Design the left half of a drone's elevator. Spanwise positions are from the aircraft's centre line.

- It fills the space between a bearing rib at 4 mm and a fixed end piece at 604.5 mm. The tailplane is about 17 mm thick at the hinge line and ends 60 mm behind it.
- Hinge: a 3 mm carbon rod through two fixed eyes, 8 mm across and 6 mm thick, at 230 and 460 mm. The rod draws out sideways.
- An 8 mm tube reaches in to 50 mm and drives the other half; a 2 mm cross pin at 38 mm locks it.
- The pushrod's ball is 27 mm below the hinge, just outboard of 21.5 mm, and pushes with up to 130 N.
- Travel: 25° each way.
- The eyes are fixed to the tailplane, whose carbon spar hardly grows with heat. Range: -20 to 50 °C.

Sixty a year.

Heat sets the gaps. Nylon grows about 0.11 mm per metre and degree, and the cross pin at 38 mm fixes this half. Over 40 degrees the outer eye's slot shifts by 422 mm x 0.00011 x 40 = 1.9 mm, so each slot has 2 mm on both sides of its eye. The tip has 2.5 mm.

I print it in PA12 powder as a hollow body with a 1.4 mm wall and ribs about every 100 mm. Skin, hinge bore, slots and horn come out as one piece, with no horn to glue on. A 6 mm hole runs the full length through the ribs and lets the loose powder out.

The nose is round about the hinge line, so the gap to the tailplane stays the same at any angle. The hinge bore is 3.3 mm for the 3 mm rod.

The inner end is solid in front to 55 mm, where the tube and its cross pin pass on the torque. The horn is 3.5 mm thick and stands close by, so the torque for the other half has a short way to go.

The part in CadQuery (millimetres):

```python
"""Left elevator.

The origin is on the hinge line, 15 mm outboard of the aircraft's centre line; x points aft, y up and z outboard.
"""

import math
import cadquery as cq

BOND = 0.1
FLAP_WALL = 1.4
EDGE = 0.8
NOSE_DRAFT = 0.012
SERVO_RIB_T = 8
TAIL_LE = -1370
TAIL_CHORD = 305
TAIL_THICK = 0.12
ELEVATOR_X = -1615
ELEVATOR_YS = (5, 602)
TAIL_RIB_YS = (230, 460)
ELEVATOR_JOINER = (8, 6, 100)
CROSS_PIN_Y = 38
HINGE_D = 3
HINGE_PLAY = 0.3
HINGE_EYE = (8, 6)
ELEVATOR_SIDE_PLAY = 2
SERVO_LUG_Z = -11
ARM = 27
ARM_Z = 6.5
HORN_T = 3.5


def polar(radius, angle):
    return radius * math.cos(math.radians(angle)), radius * math.sin(math.radians(angle))


def spaced(first, last, count):
    return [first + (last - first) * k / (count - 1) for k in range(count)]


def foil_half(x):
    """Half the height of the tail's NACA section at station x."""
    c = (TAIL_LE - x) / TAIL_CHORD * (1 + NOSE_DRAFT)
    u = (math.sqrt(NOSE_DRAFT**2 + 4 * c) - NOSE_DRAFT) / 2  # root of the chord fraction
    s = u**2
    return 5 * TAIL_THICK * TAIL_CHORD * (0.2969 * u - 0.126 * s - 0.3516 * s**2 + 0.2843 * s**3 - 0.1036 * s**4) + EDGE * s


def block(xs, ys, zs):
    """A box between pairs of coordinates."""
    (x0, x1), (y0, y1), (z0, z1) = xs, ys, zs
    return cq.Workplane("XY").box(x1 - x0, y1 - y0, z1 - z0, centered=False).translate((x0, y0, z0))


def flap_section(z, radius, length, inset=0.0):
    """A round nose about the hinge, and straight flanks to the trailing edge at length."""
    r = radius - inset
    flank = math.degrees(math.acos((radius - EDGE) / length))
    tail, half = (length, EDGE) if not inset else (length * (1 - (inset + 0.5 - EDGE) / (radius - EDGE)), 0.5)
    return (
        cq.Workplane("XY", origin=(0, 0, z))
        .moveTo(*polar(r, -flank))
        .lineTo(tail, -half)
        .lineTo(tail, half)
        .lineTo(*polar(r, flank))
        .threePointArc((-r, 0), polar(r, -flank))
        .close()
    )


SERVO_RISE = SERVO_RIB_T / 2 - SERVO_LUG_Z  # from the middle of a servo rib to the servo's top

first, last = (y - SERVO_RISE for y in ELEVATOR_YS)
eyes = [y - SERVO_RISE for y in TAIL_RIB_YS]
radius = foil_half(ELEVATOR_X) - 0.2
chord = ELEVATOR_X - (TAIL_LE - TAIL_CHORD)
d, _, length = ELEVATOR_JOINER
bosses = (length / 2, 16)
floor, half = HINGE_EYE[0] / 2 + 1.5, HINGE_EYE[1] / 2 + ELEVATOR_SIDE_PLAY

# the hollow, less its ribs, end bosses, hinge pockets and the horn's root
room = flap_section(first + 1.5, radius, chord, FLAP_WALL).extrude(last - first - 3)
for z in spaced(first, last, round((last - first) / 100) + 1)[1:-1]:
    room = room.cut(block((-20, 100), (-20, 20), (z - 0.5, z + 0.5)))
for zs in ((first, first + bosses[0]), (last - bosses[1], last)):
    room = room.cut(block((-20, 6.5), (-20, 20), zs))
for z in eyes:
    room = room.cut(block((-20, floor + FLAP_WALL), (-20, 20), (z - half - 5, z + half + 5)))
room = room.cut(block((-20, 40), (-20, 20), (ARM_Z - HORN_T - 1, ARM_Z + 1)))

horn_plane = cq.Workplane("XY", origin=(0, 0, ARM_Z - HORN_T))
horn = (
    horn_plane.polyline([(-3, -4), (30, -1), (4, -(ARM + 1.5)), (-3, -ARM)])
    .close()
    .extrude(HORN_T)
    .union(horn_plane.center(0, -ARM).circle(4.5).extrude(HORN_T))
    .cut(horn_plane.center(0, -ARM).circle(1.6).extrude(HORN_T))
)

piece = flap_section(first, radius, chord).extrude(last - first).cut(room).union(horn)
for z in eyes:
    piece = piece.cut(block((-20, floor), (-20, 20), (z - half, z + half)))

# hinge, and the powder's way out
piece = piece.cut(cq.Workplane("XY").circle((HINGE_D + HINGE_PLAY) / 2).extrude(700, both=True))
piece = piece.cut(cq.Workplane("XY").center(15, 0).circle(3).extrude(700, both=True))

joiner = cq.Workplane("XY", origin=(0, 0, -SERVO_RISE - length / 2 - 1)).circle((d + BOND) / 2).extrude(length + 2)
cross_pin = cq.Workplane("XZ", origin=(0, 0, CROSS_PIN_Y - SERVO_RISE)).circle(2.1 / 2).extrude(20, both=True)

result = piece.cut(joiner).cut(cross_pin)
```
